Two hundred a year are needed of the upper end wall of a round 110 V coil, which runs at about 95 °C inside a steel groove. Radii are from the coil's axis, and angles from the side where the supply leads enter. The wall is glued on a tube's step, 77 mm in diameter and 0.8 mm high. It holds in a winding between 39 and 49.5 mm radius, with 0.2 mm of tape round it. The 0.3 mm wire starts upward at 41.5 mm radius and 168°, and finishes at 47.5 mm and -168°. Both ends then run outward and down the outside of the coil. Sleeved splices 1.9 mm thick lie against the tape and must not float up when epoxy is poured. Supply leads rise past the coil from 51 mm radius outward.

The wall has to insulate, hold the turns in and let two wires out. I rout it from 0.8 mm phenolic laminate, as thick as the step is high. A laser would char the edge, and char conducts.

The 77.2 mm bore slips over the step. The 101 mm outside reaches 1 mm beyond the winding, so the rim overhangs the splices by 0.8 mm and keeps them down, yet stays 0.5 mm clear of the rising leads.

Two slots, 2.5 mm wide and open at the rim, let the wires run outward within the washer's thickness, where nothing can pinch them. The one at 168° reaches in to 40.25 mm radius for the start and leaves 1.65 mm of material at the bore. The one at -168° stops at 46.25 mm, as the finish comes from the outer layers. Separate slots keep the two ends of the 110 V winding apart.

The model, in OpenSCAD:

```openscad
// Top washer. The start of the winding leaves by the long slot, its finish by the short one.

$fn = 360;

LAYERS = 35;
WIRE_D = 0.3;  // the room of a turn; the wire is 0.277 over its enamel, and 0.284 at most
TUBE_D = 78;
STEP_D = 77;
WASHER_PLAY = 0.2;
WASHER_T = 0.8;
WASHER_RIM = 1;  // beyond the winding
SLOT_W = 2.5;
SLOT_ANGLE = 168;
START_SLOT_R = 41.5;
FINISH_SLOT_R = 47.5;
WINDING_D = TUBE_D + 2 * LAYERS * WIRE_D;
WASHER_D = WINDING_D + 2 * WASHER_RIM;
WASHER_BORE = STEP_D + WASHER_PLAY;

SLOTS = [[START_SLOT_R, SLOT_ANGLE], [FINISH_SLOT_R, -SLOT_ANGLE]];

module slot(radius, angle) {
    rotate(angle)
        hull()
            for (x = [radius, WASHER_D / 2 + SLOT_W])
                translate([x, 0])
                    circle(d = SLOT_W);
}

linear_extrude(height = WASHER_T)
    difference() {
        circle(d = WASHER_D);
        circle(d = WASHER_BORE);
        for (s = SLOTS)
            slot(s[0], s[1]);
    }
```
